Water must not creep along the cable into our solar connectors. The part to design is the seal between cable and housing, good for IP68 over 25 years outdoors at -40 to +85 °C.

The cable measures 6 ±0.15 mm. All distances run back along it from the inner end of the housing's seat:
- 0 to 4 mm: the seat, a cone that opens from 8.0 to 8.8 mm.
- 4 to 8 mm: a plain ring, 9.0 mm inside.
- 8 to 15.5 mm: claws on that ring. When the gland is tightened they close to a cone, 9.0 mm at the front and 7.5 mm at the back. Open, they leave 8.8 mm.
- From 15.5 mm: the claws' teeth, which grip the jacket and take the lead's pull.

A contact up to 5.7 mm across is pushed through the seal before tightening. Keep the squeeze to 30% or less on a 6 mm cable. The yearly need is 1,000,000.

The seal has to close on two surfaces at once, the cable inside and the housing outside, and stay elastic from -40 to +85 °C. Silicone does that. It is compression-moulded as a sleeve 15 mm long.

The bore is 5.8 mm, so it grips even the thinnest cable of 5.85 mm and still lets the contact through. A lead-in at the back opens to 6.6 mm for the cable.

Outside it is 8.8 mm, which gives a 1.5 mm wall. The front is bevelled to 8.0 mm to enter the seat. Just behind the bevel the seat leaves 1.13 mm round a 6 mm cable, a squeeze of 25%.

The rear half tapers to 8.0 mm, because the claws close most at their tips. Near the back they leave about 0.82 mm for a wall of 1.14 mm, or 29%. A straight 8.8 mm sleeve would be squeezed by some 46% there.

The back face ends where the teeth begin, so they keep the seal from backing out of its seat.

The part in FreeCAD (millimetres):

```python
"""Gland seal. Drawn free. The claws press its back on the cable, and their teeth drive its front into the housing's seat.

The seat's inner end lies at z = -1, and the cable runs back from it toward -z.
"""

import FreeCAD as App
import Part
from FreeCAD import Vector

SEAL_BORE = 5.8
SEAT_D = 8
SEAT_Z = -1
THROAT_D = 6.6
CLAW_L = 9
CLAW_TIP_Z = -18
TOOTH_L = 1.5
GLAND_SEAL_D = 8.8
LEAD_IN = 0.8


def turned(*profile):
    """A body of revolution about z, from (diameter, z)."""
    points = [Vector(diameter / 2, 0, z) for diameter, z in profile]
    face = Part.Face(Part.makePolygon(points + points[:1]))
    return face.revolve(Vector(0, 0, 0), Vector(0, 0, 1), 360)


back, front = CLAW_TIP_Z + TOOTH_L, SEAT_Z - 0.5

result = turned((SEAL_BORE, front), (SEAT_D, front), (GLAND_SEAL_D, front - LEAD_IN), (GLAND_SEAL_D, CLAW_TIP_Z + CLAW_L),
                (SEAT_D, back), (THROAT_D, back), (SEAL_BORE, back + LEAD_IN))
Part.show(result)
```
